We need a lid for the underside of the outer link in a clean-room handling arm. All sizes are in mm from the elbow axis on the link's flat underside; x runs to the wrist axis at 300.

- Link outline: radius 94 round the elbow, 71 round the wrist, straight flanks between. A gasket runs inside a metal land along the edge.
- A fixed rim plate covers the link up to x = 60.
- The elbow bearing, diameter 165, stands down through the lid's plane.
- A collar of diameter 192 on the inner link turns past, 6 below the underside. The inner link's end has radius 98 round the elbow.
- A belt adjuster pivots at (153, −16.5) and is turned by a blade from below.

Half the lifted carrier, 377 N, acts up to 475 beside the link's axis, part-way through the reach, and twists it with up to 179 N m. The lid must help to resist that. It must also come off with the arm mounted and reached out. Make 48 a year.

The lid has to close an open link into a box, in very little height, and still come off on the machine. I chose 5 mm stainless sheet, laser-cut, then drilled, countersunk and tapped. Aluminium would need about 15 mm for the same shear stiffness, and only 6 mm is free above the collar. The steel leaves 1 mm, so the fourteen M4 screws are countersunk. They pull the lid metal to metal on to the land.

An arc of radius 83 clears the elbow bearing by 0.5 mm. The lid cannot drop straight down, because the inner link lies under its elbow end. Slid 30 mm towards the wrist, its nearest point is 107 mm from the elbow axis, outside the 98 mm end, and it comes down freely.

An M6 thread over the adjuster's pivot lets the blade in and takes a set screw as a plug. The edge stands 2 mm proud of the link.

The model, in FreeCAD:

```python
"""Outer lid. z = 0 is its lower face; the link's underside is at z = 5."""

import math
import FreeCAD as App
import Part
from FreeCAD import Vector

CLEARANCE = {3: 3.4, 4: 4.5, 5: 5.5, 6: 6.6, 8: 9}


def polar(radius, angle):
    return radius * math.cos(math.radians(angle)), radius * math.sin(math.radians(angle))


def round_lid(length, first, second, at_end, stations):
    """Points round a link's lid: on a half circle at each end, and at stations along the flanks between them."""
    half = [polar(first, 90 + 180 * k / at_end) for k in range(at_end + 1)]
    flank = [(x, first + (second - first) * x / length) for x in stations]
    return [Vector(x, y, 0) for x, y in half + [(length - u * second / first, v * second / first) for u, v in half] + flank + [(u, -v) for u, v in flank]]


LINK = 300
ARM_BEARING = (80, 165, 22)
LID_T, LID_PROUD = 5, 2  # the steel lids bear metal to metal and close the links to box sections
OUTER_THROW = 3
OUTER_IDLER = (150, -16.5)  # in the middle of its throw: the belt's path can be set from 893.6 to 899.1
OUTER_SEAM = 60
SEAM_GAP = 0.1
SEAM_SCREW = 7
OUTER_SEAM_X = (OUTER_SEAM - SEAM_SCREW, OUTER_SEAM + SEAM_SCREW)
OUTER_PLUG = Vector(OUTER_IDLER[0] + OUTER_THROW, OUTER_IDLER[1], 0)  # the belt is tensioned through this
OUTER_R = (94, 71)
OUTER_LID_R = (89.5, 66.5)
OUTER_LID_POINTS = round_lid(LINK, *OUTER_LID_R, 3, (*OUTER_SEAM_X, 100, 150, 200, 250))
OUTER_LID_SCREWS = [p for p in OUTER_LID_POINTS if p.x > OUTER_SEAM]


def lid_piece(ends, seam):
    """A link's lid, beyond its seam."""
    first, second = (r + LID_PROUD for r in ends)
    # the flanks are tangent to the round ends, with their normals at this angle to the link
    angle = math.acos((first - second) / LINK)
    c, s = math.cos(angle), math.sin(angle)
    x = seam + SEAM_GAP / 2
    y = (first - x * c) / s
    low, high = Vector(x, -y, 0), Vector(x, y, 0)
    end_low = Vector(LINK + second * c, -second * s, 0)
    end_high = Vector(LINK + second * c, second * s, 0)
    edges = [
        Part.LineSegment(low, end_low).toShape(),
        Part.Arc(end_low, Vector(LINK + second, 0, 0), end_high).toShape(),
        Part.LineSegment(end_high, high).toShape(),
        Part.LineSegment(high, low).toShape(),
    ]
    return Part.Face(Part.Wire(edges)).extrude(Vector(0, 0, LID_T))


def clear(d):
    """Clearance hole for a countersunk screw, with its head at z = 0."""
    r = CLEARANCE[d] / 2
    profile = [(0, 0), (1.12 * d, 0), (r, 1.12 * d - r), (r, LID_T + 0.5), (0, LID_T + 0.5), (0, 0)]
    face = Part.Face(Part.makePolygon([Vector(u, 0, z) for u, z in profile]))
    return face.revolve(Vector(0, 0, 0), Vector(0, 0, 1), 360)


def make_outer_lid():
    lid = lid_piece(OUTER_R, OUTER_SEAM)
    lid = lid.cut(Part.makeCylinder((ARM_BEARING[1] + 1) / 2, LID_T + 2, Vector(0, 0, -1)))
    hole = clear(4)
    for point in OUTER_LID_SCREWS:
        lid = lid.cut(hole.translated(point))
    # tapped M6 for the plug
    return lid.cut(Part.makeCylinder(6 / 2, LID_T + 2, OUTER_PLUG - Vector(0, 0, 1)))


result = make_outer_lid()
Part.show(result)
```
